Design the turning platform of a floor-mounted paint robot, 200 a year, measured from its vertical axis with z = 0 on the top of a slewing bearing (380 mm outside, sixteen M12 places on a 350 circle). It carries the robot's body at z = 64 (M12 at ±240/±135 and ±150/±195, 12 mm dowels at 200/140 and -200/-140) and, at x = 180, a gearbox with four M10 on a 165 circle, in a 142 × 8 mm eccentric bush, whose 78 mm pinion drops through; a 100 mm cable tube passes the centre, its flange held by four M6 on a 130 circle. A 10 mm pin through the platform into a fixed hole at x = 315 finds the waist's zero, and the bearing takes its grease through a hole in its top at radius 165, -34° from +x. It must clear a fixed gear (294 diameter, up to z = 34) and two fixed buffers (95 mm long, square to the radius at 29° either side of +x, radii 232 to 300, up to z = 26), meet a buffer after 136° of turn either way with up to 36 kN, bear 7.6 kN m of tilting, and seal grease in and paint out against a fixed track at z = -40, 590 to 650 across.

The part is a ring with rooms on its underside, so I shape it to leave a sand mould without cores: everything opens up or down. A356 keeps it to about 35 kg, where iron would weigh 95, but it still takes two people or a hoist to lift. 200 a year pays for a pattern.

A 20 mm top plate joins an inner ring, which holds the bearing, to an outer skirt with the seal's seat. Between them runs an open channel, from radius 215 to 302, for the buffers. Three ribs cross it and stop at least 4 mm above them. Opposite the pinion a solid dog fills the channel and meets the buffers with flanks square to them: 36 kN over about 3,600 mm² is 10 MPa in shear.

The pinion's 86 mm hole takes one screw's place, so fifteen M12 hold the bearing. On an even circle, tilting would load the worst with 4 × 7,600 / (15 × 0.35) = 5.8 kN; the gap adds 13% for the screws beside it, which makes 6.5 kN, and the threads are 27 mm deep. Thirteen pockets between those screws lighten the ring. A notch bares the bush's rim, so the mesh can be set from above.

The model, in CadQuery:

```python
"""Deck. Here z counts from the underside of the robot's base: the bearing's top, z = 0 in the brief, lies at 402."""

import math
import cadquery as cq

DRAFT = 1.2
STOCK = 3
LEAD_IN = 0.5
WIDE_PLAY = 0.2
PITCH = {3: 0.5, 4: 0.7, 5: 0.8, 6: 1, 8: 1.25, 10: 1.5, 12: 1.75, 16: 2}
CLEAR = {3: 3.4, 4: 4.5, 5: 5.5, 6: 6.6, 8: 9, 10: 11, 12: 13.5, 16: 17.5}
GREASE_THREAD = (10, 1)
LEAD_GLAND_THREAD = (12, 1.5)
TOOLING_SINK = (15, 5)
DRILL_POINT = 118
BUFFER_LENGTH = {"Waist": 95, "Long": 63, "Short": 40}
SLEW_OD = 380
SLEW_WIDTH = 40
SLEW_PCD = (240, 350)
SLEW_Z = 362
SLEW_TOP = SLEW_Z + SLEW_WIDTH
WAIST_MODULE = 3
WAIST_TEETH = 96
PINION_TEETH = 24
PINION_X = WAIST_MODULE * (WAIST_TEETH + PINION_TEETH) / 2
PINION_WAY = 86
PINION_BOSS = 102
BUSH_D = 142
BUSH_SEAT = 8.5
BUSH_OFFSET = 0.3
BUSH_NOTCH = (60, 86, 135)
CABLE_TUBE_D = 100
TUBE_FLANGE_PCD = 130
DOG_ANGLE = 15
DOG_UNDER = 380
WAIST_PIN, SLEW_GREASE, GEAR_GREASE = (10, 315), (165, -34), (144, -42)  # the zero pin: diameter, radius; the grease ways: radius, angle
DECK_D, DECK_Z, DECK_PLATE, DECK_HOLLOW, SEAL_SEAT = 650, (366, 466), 20, (430, 604), (610, 12)
DECK_TOP = DECK_Z[1]
GEAR_ROOM, SEAT_DEPTH, DECK_RIB_UNDER = (314, 440), 12, 432
SKIRT_PLUG = (-135, 388)  # angle and height
MOTOR_PCD = 165
SLOPE = math.tan(math.radians(DRAFT))


def polar(radius, angle):
    return radius * math.cos(math.radians(angle)), radius * math.sin(math.radians(angle))


def corners_of(size):
    return [(i * size[0] / 2, j * size[1] / 2) for i, j in ((1, 1), (-1, 1), (-1, -1), (1, -1))]


def rounded(width, height, radius, x=0):
    return cq.Sketch().push([(x, 0)]).rect(width, height).reset().vertices().fillet(radius)


def lift(sketch, z0, z1, draft):
    """Extrudes a sketch, symmetrical about the x axis, from z0 to z1; it narrows on the way."""
    plane = cq.Plane((0, 0, z0), (1, 0, 0), (0, 0, math.copysign(1, z1 - z0)))
    return cq.Workplane(plane).placeSketch(sketch).extrude(abs(z1 - z0), taper=draft)


def rod(d, z0, z1, x=0, y=0):
    return cq.Workplane("XY", origin=(x, y, z0)).circle(d / 2).extrude(z1 - z0)


def spin(points, x=0, y=0):
    """Revolves a half section (radius, z) about the vertical through x, y."""
    return cq.Workplane("XZ", origin=(x, y, 0)).polyline(points).close().revolve(360, (0, 0), (0, 1))


def seat(d, mouth, floor, x=0, y=0):
    """A machined bore with a lead-in at its mouth."""
    s = math.copysign(1, floor - mouth)
    return spin([(0, mouth - s), (d / 2 + LEAD_IN, mouth - s), (d / 2 + LEAD_IN, mouth), (d / 2, mouth + s * LEAD_IN), (d / 2, floor), (0, floor)], x, y)


def tapped(at, d, pitch, depth):
    """Blind tapped holes at the points of a workplane, with the drill going ahead of the tap."""
    return at.cboreHole(round(d - pitch + 0.01, 1), d, depth, depth + 3 * pitch)


DECK_UNDER, SEAT_RIM = DECK_TOP - DECK_PLATE, SLEW_TOP - SEAT_DEPTH
TURRET_FEET = [*corners_of((480, 270)), *corners_of((300, 390))]
TURRET_DOWELS = [(200, 140), (-200, -140)]
TUBE_SCREWS = [polar(TUBE_FLANGE_PCD / 2, 45 + 90 * k) for k in range(4)]
DECK_EARTH = (-120, 0)
THROUGH_ROOF = DECK_TOP - GEAR_ROOM[1] + 1


def deck_casting():
    top, low, inner, outer = DECK_TOP + STOCK, DECK_Z[0] - STOCK, DECK_HOLLOW[0] / 2, DECK_HOLLOW[1] / 2
    way, room, ledge = CABLE_TUBE_D / 2 + 3, GEAR_ROOM[0] / 2, SLEW_OD / 2 - STOCK
    section = spin([
        (way, top), (DECK_D / 2, top), (DECK_D / 2 - (top - low) * SLOPE, low), (outer, low),
        (outer - 3, DECK_UNDER), (inner + 2, DECK_UNDER), (inner, SEAT_RIM - STOCK), (ledge, SEAT_RIM - STOCK),
        (ledge - 1, SLEW_TOP - STOCK), (room, SLEW_TOP - STOCK), (room - 2, GEAR_ROOM[1]), (way + 1, GEAR_ROOM[1]),
    ])
    section = (
        section.edges("%CIRCLE")
        .filter(lambda e: e.radius() > 2 * way and DECK_Z[1] > e.Center().z >= GEAR_ROOM[1] - 1)
        .fillet(4)
    )
    boss = cq.Sketch().push([(PINION_X, 0)]).circle(PINION_BOSS / 2 + 1)
    section = section.union(lift(boss, DECK_UNDER + 1, SEAT_RIM - STOCK, DRAFT))
    section = section.cut(spin([
        (0, low), (room, low), (room, SLEW_TOP - STOCK), (room - 2, GEAR_ROOM[1] - 4), (room - 6, GEAR_ROOM[1]), (0, GEAR_ROOM[1]),
    ]))

    # the dog that meets the waist's buffers
    c, s = polar(1, 180 - DOG_ANGLE)
    flank = BUFFER_LENGTH["Waist"] / 2 - 0.6
    flank_at = [(r * c - flank * s, r * s + flank * c) for r in (inner - 8, outer + 5)]
    dog = cq.Sketch().polygon([*flank_at, *((x, -y) for x, y in flank_at[::-1]), flank_at[0]])
    section = section.union(lift(dog, DECK_UNDER + 1, DOG_UNDER, DRAFT))

    for angle in (0, 90, 270):
        rib = lift(rounded(outer - inner + 12, 24, 3, (outer + inner) / 2), DECK_UNDER + 1, DECK_RIB_UNDER if angle else GEAR_ROOM[1], 2)
        section = section.union(rib.rotate((0, 0, 0), (0, 0, 1), angle))

    pocket = lift(rounded(44, 38, 10, ledge - 24), SLEW_TOP - STOCK, GEAR_ROOM[1], 3)
    for k in range(1, 14):  # pockets between the bearing's screws
        section = section.cut(pocket.rotate((0, 0, 0), (0, 0, 1), 22.5 * (k + 0.5)))
    return section


notch_x, notch_y = polar(*BUSH_NOTCH[1:])
deck = (
    deck_casting()
    .intersect(cq.Workplane("XY", origin=(0, 0, DECK_Z[0])).box(DECK_D + 50, DECK_D + 50, DECK_TOP - DECK_Z[0], centered=(True, True, False)))
    .cut(seat(SEAL_SEAT[0], DECK_Z[0], DECK_Z[0] + SEAL_SEAT[1]))
    .cut(rod(DECK_HOLLOW[0] + 70, DECK_Z[0], SEAT_RIM, 12))
    .cut(seat(SLEW_OD + WIDE_PLAY, SEAT_RIM, SLEW_TOP))
    .cut(rod(PINION_WAY, DECK_Z[0], DECK_TOP, PINION_X))
    .cut(seat(BUSH_D, DECK_TOP, DECK_TOP - BUSH_SEAT, PINION_X, BUSH_OFFSET))
    .cut(rod(BUSH_NOTCH[0], DECK_TOP - BUSH_SEAT, DECK_TOP, PINION_X + notch_x, notch_y))
)

# the bearing's screws, from below
slew_face = cq.Workplane(cq.Plane((0, 0, SLEW_TOP), (1, 0, 0), (0, 0, -1)))
deck = tapped(deck.copyWorkplane(slew_face).polarArray(SLEW_PCD[1] / 2, 22.5, 315, 15), 12, PITCH[12], 27)

# the gearbox's screws, the zero pin, the turret's dowels, the cable tube's screws and the earth
deck = deck.copyWorkplane(cq.Workplane("XY", origin=(0, 0, DECK_TOP)))
deck = tapped(deck.pushPoints([(PINION_X, MOTOR_PCD / 2), (PINION_X, -MOTOR_PCD / 2)]), 10, PITCH[10], 22)
deck = (
    deck.pushPoints([(PINION_X + MOTOR_PCD / 2, 0), (PINION_X - MOTOR_PCD / 2, 0)]).hole(10, THROUGH_ROOF)
    .pushPoints([(WAIST_PIN[1], 0)]).hole(WAIST_PIN[0], DECK_TOP - DECK_Z[0] + 1)
    .pushPoints(TURRET_DOWELS).hole(12, DECK_PLATE + 1)
    .pushPoints([*TUBE_SCREWS, DECK_EARTH]).hole(6, THROUGH_ROOF)
)

# the grease ways
deck = deck.pushPoints([polar(*GEAR_GREASE)]).hole(GREASE_THREAD[0], THROUGH_ROOF)
deck = tapped(deck.pushPoints([polar(*SLEW_GREASE)]), *GREASE_THREAD, 8)
deck = deck.pushPoints([polar(*SLEW_GREASE)]).hole(6, DECK_TOP - SLEW_TOP + 1)

# the turret's feet: a pointed sink ends in its drill's cone
deck = (
    deck.pushPoints(TURRET_FEET).hole(*TOOLING_SINK)
    .copyWorkplane(cq.Workplane("XY", origin=(0, 0, DECK_TOP - TOOLING_SINK[1])))
    .pushPoints(TURRET_FEET)
    .cskHole(CLEAR[12], TOOLING_SINK[0], DRILL_POINT, DECK_PLATE - TOOLING_SINK[1] + 1)
)

# spent grease is drawn off here
skirt_port = cq.Plane(
    origin=(DECK_D / 2 - (DECK_TOP + STOCK - SKIRT_PLUG[1]) * SLOPE, 0, SKIRT_PLUG[1]),
    xDir=(0, 1, 0),
    normal=(math.cos(math.radians(DRAFT)), 0, -math.sin(math.radians(DRAFT))),
)
skirt_hole = (
    cq.Workplane(skirt_port)
    .workplane(offset=1)
    .circle(LEAD_GLAND_THREAD[0] / 2)
    .extrude(-((DECK_D - DECK_HOLLOW[1]) / 2 + 2))
    .rotate((0, 0, 0), (0, 0, 1), SKIRT_PLUG[0])
)
deck = deck.cut(skirt_hole)

result = deck
```
